Behind a robot arm's base lie a fused power board and a USB adapter. Design the cover that keeps fingers and tools off them. It must lift off while all leads stay plugged in.

Origin: the board's centre, on the base plate's top face; "ahead" is toward the arm.
- Board: 50 mm long, 66 wide, its upper face 9.6 mm up. Two of its corners, 21 mm behind and 29 mm left, 21 ahead and 29 right, have M3 threaded posts below them for the cover.
- Adapter: 48 × 15 × 18 mm high, 43 mm to the left; its USB plug enters from behind, 12 mm up.
- The supply lead enters from behind, on the middle, about 15 mm up.
- Seven thin leads leave ahead in a band about 30 mm wide, centred 3 mm right, 26 mm up.
- Moving leads pass about 36 mm above the plate.

Dry use, 50 a year.

Lifting off over plugged leads decides the shape: every opening must be a notch that is open at the bottom. There are three. One 36 mm wide lets the arm's leads out ahead; at the rear, one of 20 mm serves the supply and one of 13 mm the USB plug.

The rest is a plain hood, 59 × 92 mm, with 2 mm walls and roof. It is 34 mm high, which stays below the moving leads.

Two 7 mm columns come down from the roof onto the board's corners. Long M3 screws run through them into the posts, so the same screws hold cover and board. The rim ends 0.3 mm above the plate; the clamping force therefore goes down the columns and doesn't bend the walls.

It is printed in PETG, upside down on its flat roof, so columns, walls and notches all rise without support. The notches let water in, which dry use allows.

They also let more in than leads. Below the arm's leads the front notch stays open about 36 × 24 mm, so a finger reaches the board, and a screwdriver passes at the rear too: alone, the cover doesn't keep them off. What closes the space below the leads must stay behind when the cover lifts off, so it belongs to the base plate. The plate's designer is asked for three gates, 2 mm thick, upright on the plate in line with the cover's walls and centred in the notches, with 0.3 mm free at each side:
- Arm's leads: 35.4 mm wide and 29.7 high, with seven slots 3.4 mm wide, 4.4 mm apart from middle to middle, down to 26 mm above the plate.
- Supply: 19.4 mm wide and 17.7 high, with one slot 7 mm wide, down to 10.6 mm above the plate.
- USB plug: a plain sill, 12.4 mm wide and 7 high, as the plug leaves no width for a slot.

The slots are open at the top, and the two slotted gates have their upper corners rounded by 2 mm, like the notches.

The cover's notches end close above the leads: 30 mm above the plate ahead, 18 at the supply and 17 at the USB plug. A thin lead of 2.4 mm, which its slot lifts by 1.2 mm, has 3.4 − 2.4 = 1 mm free across and 30 − 26 − 2.4 = 1.6 mm in height. The supply lead of 6 mm has 7 − 6 = 1 mm and 18 − 10.6 − 6 = 1.4 mm; the plug, taken as 11 × 8 mm, has 1 mm all round. Even beside a lead that lies in its slot's corner a 3 mm rod doesn't pass, so with the gates in place fingers and common screwdrivers stay out.

The gates are printed in PETG too, lying on their outer faces. Glued by its edge alone, a gate would break off at a finger's push. Each is therefore printed with a foot, also 2 mm thick, that is glued flat on the plate inside the cover: 10 mm long under the board, and 3 mm at the adapter, which stands 3.5 mm from the wall. The gates stay behind when the cover lifts off. The model below is the cover alone, which isn't to be used without them.

The part in CadQuery (millimetres):

```python
"""Hub cover.

x runs ahead from the arm's upright axis, y to the left, and z up from the base plate's underside.
The brief's origin, the board's centre on the plate's top face, lies at (-95.5, -9, 4).
"""

import cadquery as cq

CLEAR = {2: 2.2, 2.2: 2.7, 2.5: 2.7, 3: 3.4, 4: 4.5, 5: 5.5}
LEAD_IN = 0.5
BOARD_T = 1.6
SUPPORT_T = 4
HOOD_FRONT, HOOD_REAR, HOOD_W, HOOD_TOP, HOOD_WALL, HOOD_GAP = -66, -125, 92, 38, 2, 0.3  # the cover's limits, its wall, and the gap under its rim
HOOD_X = (HOOD_FRONT + HOOD_REAR) / 2
HUB_BOARD_Y = -9
HUB_BOARD_LIFT = SUPPORT_T + 8
HOOD_SCREWS = [(-21, 29), (21, -29)]  # the cover's screws hold two of the board's corners
BRANCHES = ("right shoulder", "right elbow", "wrist pitch", "waist", "roll and gripper", "left elbow", "left shoulder", "adapter")
BUS_PORTS = {name: (15.5, (k - 3.5) * 6.2) for k, name in enumerate(BRANCHES)}  # the thin leads' sockets, from the board's centre
ADAPTER_Y = 34
ADAPTER_USB = 12

HUB_POSTS = [(HOOD_X + x, HUB_BOARD_Y + y) for x, y in HOOD_SCREWS]
WAIST_LEAD_Y = HUB_BOARD_Y + BUS_PORTS["waist"][1]
HOOD_LEADS = HOOD_TOP - HOOD_WALL - 6  # the height at which the leads leave


def notch(x, y, half, top):
    return (
        cq.Workplane("YZ", origin=(x, y, top / 2))
        .rect(2 * half, top)
        .extrude(HOOD_WALL)
        .edges("|X")
        .fillet(2)
    )


def make_hub_cover():
    """It stands on the board by two columns; its notches are open below, so that it lifts off the plugged leads."""
    foot, ceiling = SUPPORT_T + HOOD_GAP, HOOD_TOP - HOOD_WALL
    length = HOOD_FRONT - HOOD_REAR
    base = cq.Workplane("XY", origin=(HOOD_X, 0, foot))

    cover = (
        base.rect(length, HOOD_W)
        .extrude(HOOD_TOP - foot)
        .edges("|Z")
        .fillet(5)
        .faces(">Z")
        .edges()
        .chamfer(LEAD_IN)
    )
    cavity = (
        base.rect(length - 2 * HOOD_WALL, HOOD_W - 2 * HOOD_WALL)
        .extrude(ceiling - foot)
        .edges("|Z")
        .fillet(5 - HOOD_WALL)
    )
    columns = (
        cq.Workplane("XY", origin=(0, 0, HUB_BOARD_LIFT + BOARD_T))
        .pushPoints(HUB_POSTS)
        .circle(7 / 2)
        .extrude(ceiling - HUB_BOARD_LIFT - BOARD_T)
    )
    holes = (
        cq.Workplane("XY", origin=(0, 0, HUB_BOARD_LIFT))
        .pushPoints(HUB_POSTS)
        .circle(CLEAR[3] / 2)
        .extrude(HOOD_TOP - HUB_BOARD_LIFT)
    )
    cover = cover.cut(cavity).union(columns).cut(holes)

    # The notches end close above the leads; gates on the base plate close them below
    return (
        cover.cut(notch(HOOD_REAR, HUB_BOARD_Y, 10, HUB_BOARD_LIFT + BOARD_T + 8.4))
        .cut(notch(HOOD_REAR, ADAPTER_Y, 6.5, SUPPORT_T + ADAPTER_USB + 5))
        .cut(notch(HOOD_FRONT - HOOD_WALL, WAIST_LEAD_Y, 18, HOOD_LEADS + 4))
    )


result = make_hub_cover()
```
